In each half of a toggle clamp, this link joins the rear platen to the knee and is swung by a short drive link. The datum is the rear pivot, with the knee on +x and the machine's mid-plane at y = 0.
- Rear pivot and knee are 270 mm apart. Both have 80 mm pins in bushes 95 mm outside.
- The link fills y = 56 to 166 on both sides. Neighbouring leaves fill the middle and the outside.
- The drive pin, 45 mm in bushes 55 mm outside and 50 mm long, lies 190 mm from the rear pivot, 25 degrees below the line to the knee.
- The middle leaves are rounded to 84 mm about the rear pivot, 72 mm about the knee and 38 mm about the drive pin.
- Locked, it carries 1,500 kN in compression. The drive link pushes with about 210 kN.
- It swings 99 degrees. Fully open, the front link has folded back from the knee between the cheeks, and its middle leaf, 100 mm high, lies 33 degrees above this link.
- 120 a year.

Two cheeks have to work as one, with a third eye off to the side. Cut from solid, most of the block would become chips, and at 120 a year a pattern pays. I cast it in steel, then mill the eye faces and bore both cheeks in line.

Each cheek's shank is about 101 mm wide and 124 mm high. Together they carry 1,500 kN on about 24,900 mm², 60 MPa. The load is compression, so the pins press toward the shanks and the 24.5 mm walls at the far side of the eyes are hardly worked.

A short web ties the cheeks together. It starts 102 mm from the rear pivot, 18 mm clear of the middle leaf there, and stays clear of the drive link's eye. Its top slopes, to clear the folded front link by 10 mm. Below each cheek an arm carries the drive pin. Its root is blended into the cheek, because the 210 kN push bends it there.

CAD program (CadQuery, mm):

```python
"""Rear link."""

import math
import cadquery as cq


def polar(r, angle, u=0, v=0):
    return u + r * math.cos(math.radians(angle)), v + r * math.sin(math.radians(angle))


SIDES = (-1, 1)  # the operator's side, the far side
STOCK, DRAFT = 4, 1.1  # sand castings: stock on the faces to be machined, draft in degrees
TAPER = math.tan(math.radians(DRAFT))
REAR_LINK = 270
DRIVE_ARM = 190
DRIVE_ANGLE = 25
EYE_R = 72
SMALL_EYE_R = 38
PIN_BUSH_D = 95
SMALL_BUSH_D = 55
CHEEK = (56, 166)
OUTER = (167, 227)
REAR_WAIST = 124
EYE_FACED = 80


def outline(corners):
    """A sketch of corners (u, v) or (u, v, radius)."""
    points = [c[:2] for c in corners]
    sketch = cq.Sketch().polygon([*points, points[0]])
    for u, v, r in (c for c in corners if len(c) > 2):
        sketch = sketch.reset().vertices(cq.NearestToPointSelector((u, v, 0))).fillet(r)
    return sketch.reset()


def both(half):
    """The whole of an outline that is symmetric about u = 0, from its right half."""
    return [*half, *[(-u, v) for u, v in half[::-1]]]


def link_leaf(length, waist, width):
    """Leaf of a link as cast, parted at z = 0: a shank, and two eyes that stand out with stock on their faces."""
    def section(half, height):
        return both([(half - height * TAPER, -height), (half, 0), (half - height * TAPER, height)])

    half = width / 2
    envelope = (
        cq.Workplane("YZ", origin=(-length, 0, 0))
        .polyline(section(half + STOCK, 2 * EYE_R)).close()
        .extrude(3 * length)
    )
    shank = (
        cq.Workplane("YZ")
        .polyline(section(half - STOCK, waist / 2)).close()
        .extrude(length)
        .edges("|X and (>Z or <Z)").fillet(8)
    )
    return (
        cq.Workplane("XZ", origin=(0, width, 0))
        .pushPoints([(0, 0), (length, 0)])
        .circle(EYE_R)
        .extrude(2 * width)
        .intersect(envelope)
        .union(shank)
        # where the shank runs into the eyes
        .edges("not |X")
        .edges(cq.selectors.BoxSelector((30, -half + 3, -waist / 2 - 1), (length - 30, half - 3, waist / 2 + 1)))
        .fillet(5)
    )


def link_web(corners):
    """Web that blends into the leaves at both ends."""
    half = CHEEK[0] + STOCK + 1
    cheeks = (
        cq.Workplane("XY")
        .pushPoints([(REAR_LINK / 2, s * 1.5 * half) for s in SIDES])
        .box(REAR_LINK, half, 2 * EYE_R)
    )
    between = cq.Workplane("XY", origin=(REAR_LINK / 2, 0, 0)).box(REAR_LINK, 2 * half, 2 * EYE_R)
    return (
        cq.Workplane("XZ", origin=(0, half, 0))
        .placeSketch(outline(corners))
        .extrude(2 * half)
        .union(cheeks)
        .edges("not |Y")
        .edges(cq.selectors.BoxSelector((90, -half - 1, -60), (170, half + 1, 50)))
        .fillet(8)
        .intersect(between)
    )


def rear_link_casting():
    """Two cheeks, each with an arm, and a web; the rear pivot is the origin and the knee lies on +x."""
    (x, z), inner, r = polar(DRIVE_ARM, -DRIVE_ANGLE), CHEEK[0] + STOCK, SMALL_EYE_R + 7
    drop = r / math.sin(math.radians(2 * DRAFT)) - z
    half = drop * math.tan(math.radians(2 * DRAFT))
    drafted = (
        cq.Workplane("YZ")
        .polyline([(inner, 0), (inner + 200 * TAPER, -200), (inner + 48 - 200 * TAPER, -200), (inner + 48, 0)])
        .close()
        .extrude(REAR_LINK)
    )
    arm = (
        cq.Workplane("XZ", origin=(0, CHEEK[1], 0))
        .placeSketch(outline([(x - half, 0), (x, -drop, r), (x + half, 0)]))
        .extrude(CHEEK[1])
        .intersect(drafted)
    )

    # it blends into the flat of the cheek
    flat = -REAR_WAIST / 2
    cheek = cq.Workplane("XY", origin=(0, 0, flat)).box(REAR_LINK, CHEEK[1], -flat, centered=False)
    below = cq.Workplane("XY", origin=(0, inner + 9, -EYE_R - r)).box(
        REAR_LINK, CHEEK[1] - inner - 9, EYE_R + r + flat, centered=False
    )
    root = (
        arm.union(cheek)
        .edges(cq.selectors.BoxSelector((100, inner - 10, flat - 1), (240, inner + 60, flat + 1)))
        .fillet(8)
        .intersect(below)
    )
    arms = arm.union(root).mirror("XZ", union=True)

    leaf = link_leaf(REAR_LINK, REAR_WAIST, CHEEK[1] - CHEEK[0])
    web = link_web([(108, -46, 8), (102, 0, 8), (103, 36, 8), (157, 2, 4), (155, -36, 8), (135, -46, 8)])
    return (
        leaf.translate((0, -sum(CHEEK) / 2, 0))
        .union(leaf.translate((0, sum(CHEEK) / 2, 0)))
        .union(web)
        .union(arms)
    )


casting, eyes = rear_link_casting(), [(0, 0), (REAR_LINK, 0)]

# the cheeks of the joints, milled inside and outside
gaps = cq.Workplane("XY").pushPoints(eyes).rect(2 * EYE_FACED, 2 * CHEEK[0]).extrude(2 * EYE_R, both=True)
faces = (
    cq.Workplane("XY")
    .pushPoints([(x, s * (CHEEK[1] + OUTER[1]) / 2) for x, _ in eyes for s in SIDES])
    .rect(2 * EYE_FACED, OUTER[1] - CHEEK[1])
    .extrude(2 * EYE_R, both=True)
)
pin_bores = cq.Workplane("XZ").pushPoints(eyes).circle(PIN_BUSH_D / 2).extrude(OUTER[1], both=True)
arm_bores = (
    cq.Workplane("XZ")
    .pushPoints([polar(DRIVE_ARM, -DRIVE_ANGLE)])
    .circle(SMALL_BUSH_D / 2)
    .extrude(OUTER[1], both=True)
)

result = casting.cut(gaps).cut(faces).cut(pin_bores).cut(arm_bores)
```
